- Motor pinion for the swing axis of a robot arm, 1,000 a year.
- Datum: the motor's mounting face is 0; distances run along its shaft.
- Shaft Ø16, 30 mm long, with a 5 mm wide key from 6 to 28 mm, whose top is 10 mm from the axis. The motor's spigot stands out to 3 mm.
- It drives a wheel of module 2 with 70 teeth, 20° pressure angle, 12 mm wide, from 15 to 27 mm. The wheel's axis is 89 mm away.
- The pocket round the pinion is Ø46 and ends at 31 mm.
- Torque 2.4 N m rated and 7.2 N m peak, both ways, at up to 4,200 rpm, in grease.
- The shop can hob teeth but not grind them.

Centre distance and wheel leave 89 − 70 = 19 teeth, enough to escape undercut at 20°. The tip is then Ø42, which passes the Ø46 pocket.

At peak torque the teeth carry 7.2/0.019 = 379 N. With a form factor of 0.31 that is 379/(12 × 2 × 0.31) = 51 MPa at the root, which is little. The flanks meet the wheel's with 190 × 2.5 × √(379/(12 × 38) × 89/70) = 488 MPa. Pre-hardened 42CrMo4 bears about 700 MPa there, so it is enough as hobbed. The teeth are thinned by 0.04 mm for play. They run from 14 to 28 mm, 1 mm past the wheel on each side, so a small error along the shaft costs no contact.

A hub toward the motor starts at 5 mm and clears the spigot by 2 mm. Its Ø30 is less than the Ø33 root circle, so the hob runs out over it. An M4 set screw in the hub presses on the key and keeps the pinion from creeping along the shaft. Above the keyway, about 6 mm of steel remain under the teeth.

The model, in build123d:

```python
"""J1 pinion."""

import math
from collections import namedtuple
from build123d import *

def polar(radius, angle, about=(0, 0)):
    return (about[0] + radius * math.cos(math.radians(angle)), about[1] + radius * math.sin(math.radians(angle)))


def corners(x0, x1, y0, y1, r):
    """A rectangle as its four corner rounds (x, y, radius)."""
    return [(x0 + r, y0 + r, r), (x1 - r, y0 + r, r), (x1 - r, y1 - r, r), (x0 + r, y1 - r, r)]


STOCK = 3  # left on cast faces for machining
DRAFT = 1.5
PITCH = {3: 0.5, 4: 0.7, 5: 0.8, 6: 1, 8: 1.25, 10: 1.5, 12: 1.75}
TAP_DRILL = {3: 2.5, 4: 3.3, 5: 4.2, 6: 5, 8: 6.8, 10: 8.5, 12: 10.2}
Plugs = namedtuple("Plugs", "kinds sockets at box out")  # of power and encoder
BIG_PLUGS = Plugs(("M17 7", "M12 8"), (17, 12), (-13, 15), 54, 18)
Servo = namedtuple("Servo", "square corner stator brake encoder spigot pcd screw shaft reach key plugs")
J1_SERVO = Servo(100, 64, 90, 30, 26, 80, 115, 6, 16, 30, 5, BIG_PLUGS)
Gears = namedtuple("Gears", "module pinion wheel width")
J1_GEARS = Gears(2, 19, 70, 12)
BACKLASH = 0.04  # comes off each tooth
WAYS = {"+X": (1, 0, 0), "-X": (-1, 0, 0), "+Y": (0, 1, 0), "-Y": (0, -1, 0), "+Z": (0, 0, 1), "-Z": (0, 0, -1)}


def spot(way, level, at=(0, 0)):
    """The point at that level along the way's axis; at holds the other two coordinates, in the order x, y, z."""
    point = list(at[:2])
    point.insert("XYZ".index(way[-1]), level)
    return Vector(*point)


def seat(way, level, at=(0, 0), turn=0):
    """A place on a face, with its Z along the way."""
    across = {"+X": (0, 1, 0), "-X": (0, -1, 0)}.get(way, (1, 0, 0))
    return Plane(spot(way, level, at), across, WAYS[way]).location * Rot(0, 0, turn)


def seats(way, level, points):
    return [seat(way, level, p) for p in points]


def outline(rounds, grow=0, axis="Z", level=0):
    """Lines and arcs taut round (u, v, radius), anticlockwise; a negative radius is a hollow."""
    lines = []
    for (u0, v0, r0), (u1, v1, r1) in zip(rounds, [*rounds[1:], rounds[0]]):
        side = math.degrees(math.atan2(v1 - v0, u1 - u0) - math.acos((r0 - r1) / math.hypot(u1 - u0, v1 - v0)))
        lines.append((spot(axis, level, polar(r0 + grow, side, (u0, v0))), spot(axis, level, polar(r1 + grow, side, (u1, v1)))))
    return Wire([e for (a, b), (c, _) in zip(lines, [*lines[1:], lines[0]]) for e in (Edge.make_line(a, b), Edge.make_tangent_arc(b, b - a, c))])


def pad(rounds, axis, start, end, draft=DRAFT, edge=0, grow=0):
    """An outline drawn along an axis from start to end, narrowing by the draft, with its far edge rounded."""
    way, height = ("+" if end > start else "-") + axis, abs(end - start)
    less = height * math.tan(math.radians(draft))
    if len(rounds) == 1:
        radius, plane = rounds[0][2] + grow, Plane(seat(way, start, rounds[0]))
        solid = Solid.make_cone(radius, radius - less, height, plane) if draft else Solid.make_cylinder(radius, height, plane)
    elif draft:
        solid = Solid.make_loft([outline(rounds, grow, axis, start), outline(rounds, grow - less, axis, end)], ruled=True)
    else:
        solid = Solid.extrude(Face(outline(rounds, grow, axis, start)), Vector(WAYS[way]) * height)
    return solid.fillet(edge, solid.faces().sort_by(Axis((0, 0, 0), WAYS[way]))[-1].edges()) if edge else solid


def turned(profile, at=Location()):
    """A half section of (radius, z) or (radius, z, corner radius), revolved about Z."""
    with BuildPart() as part:
        with BuildSketch(Plane.XZ) as half:
            Polygon(*(p[:2] for p in profile), align=None)
            for r, z, radius in (p for p in profile if len(p) == 3):
                fillet(half.vertices().sort_by_distance((r, z, 0))[0], radius)
        revolve(axis=Axis.Z)
    return part.part.solid().moved(at)


def tube(bore, outside, z0, z1, edge=0):
    """The half section of a ring or disc, with its outer edges broken."""
    r = outside / 2
    rim = [(r - edge, z0), (r, z0 + edge), (r, z1 - edge), (r - edge, z1)] if edge else [(r, z0), (r, z1)]
    return [(bore / 2, z0), *rim, (bore / 2, z1)]


def tooth_gaps(module, teeth, z0, z1):
    """All that the hob takes from an involute gear of 20 degrees with a tooth on +X."""
    pitch = module * teeth / 2
    base, root, tip = pitch * math.cos(math.radians(20)), pitch - 1.25 * module, pitch + 1.2 * module
    involute = lambda r: math.degrees(math.tan(a := math.acos(min(base / r, 1))) - a)
    half = lambda r: 90 / teeth - math.degrees(BACKLASH / 2 / pitch) + involute(pitch) - involute(r)
    radii = [root + (tip - root) * k / 5 for k in range(6)]
    flanks = [[Vector(*polar(r, 360 * k / teeth + side * half(r)), z0) for r in radii[::-side]] for k in range(teeth) for side in (-1, 1)]
    edges = [e for a, b in zip(flanks, [*flanks[1:], flanks[0]]) for e in (Edge.make_spline(a), Edge.make_line(a[-1], b[0]))]
    return Solid.extrude(Face(Wire.make_circle(tip + module, Plane.XY.offset(z0)), [Wire(edges)]), (0, 0, z1 - z0))


Flat = namedtuple("Flat", "name way level span cutter above", defaults=(50, STOCK + 1))
Bore = namedtuple("Bore", "name way level at d depth cored above fit", defaults=(0, 0, 0, False))
Tap = namedtuple("Tap", "name way level at d depth")
LEAD_IN = 0.5


def drilled_depth(tap):
    return tap.depth + 3 * PITCH[tap.d]


def cutter_room(cut):
    """The solids that one feature takes away."""
    if isinstance(cut, Flat):
        top = cut.level + cut.above * sum(WAYS[cut.way])
        return [pad(corners(*cut.span, cut.cutter / 2), cut.way[1], cut.level, top, 0)]
    r = cut.d / 2
    if isinstance(cut, Tap):
        core = TAP_DRILL[cut.d] / 2
        side = [(core, -drilled_depth(cut)), (core, -cut.depth), (r, -cut.depth), (r, 0)]
    elif isinstance(cut, Bore) and cut.fit:
        side = [(r, -cut.depth), (r, -LEAD_IN), (r + LEAD_IN, 0)]
    else:
        side = [(r, -cut.depth), (r, getattr(cut, "above", 0))]
    one = turned([(0, side[0][1]), *side, (0, side[-1][1])])
    return [one.moved(place) for place in seats(cut.way, cut.level, cut.at)]


def machine(*cuts):
    """Cuts the features into the part that is being built."""
    for cut in cuts:
        add(cutter_room(cut), mode=Mode.SUBTRACT, clean=False)


def lathe_piece(profile, cuts=(), less=()):
    with BuildPart() as piece:
        add(turned(profile, Rot(0, 0, 187)))
        for room in less:
            add(room, mode=Mode.SUBTRACT)
        machine(*cuts)
    return piece.part


def groove_rooms(*grooves):
    return [turned(tube(g.root, g.outside + 1, g.z - g.width / 2, g.z + g.width / 2)) for g in grooves]


def keyway(width, reach, z0, z1):
    return Solid.make_box(reach, width, z1 - z0, Plane((0, -width / 2, z0)))


def tip_r(gears, teeth):
    return gears.module * (teeth + 2) / 2


Gear = namedtuple("Gear", "module teeth z0 z1 profile cuts keyway", defaults=((), None))
J1_PINION = Gear(J1_GEARS.module, J1_GEARS.pinion, 14, 28,
                 [(J1_SERVO.shaft / 2, 5.5), (J1_SERVO.shaft / 2 + 0.5, 5), (15, 5), (15, 14), *tube(J1_SERVO.shaft, 2 * tip_r(J1_GEARS, J1_GEARS.pinion), 14, 28)[1:]],
                 [Tap("set screw", "+X", 15, [(0, 9.5)], 4, 6)], (J1_SERVO.key, 10.3, 5, 28))


def gear_piece(gear, *grooves):
    return lathe_piece(gear.profile, gear.cuts, [tooth_gaps(*gear[:4]), *groove_rooms(*grooves), *([keyway(*gear.keyway)] if gear.keyway else [])])


result = gear_piece(J1_PINION)
```
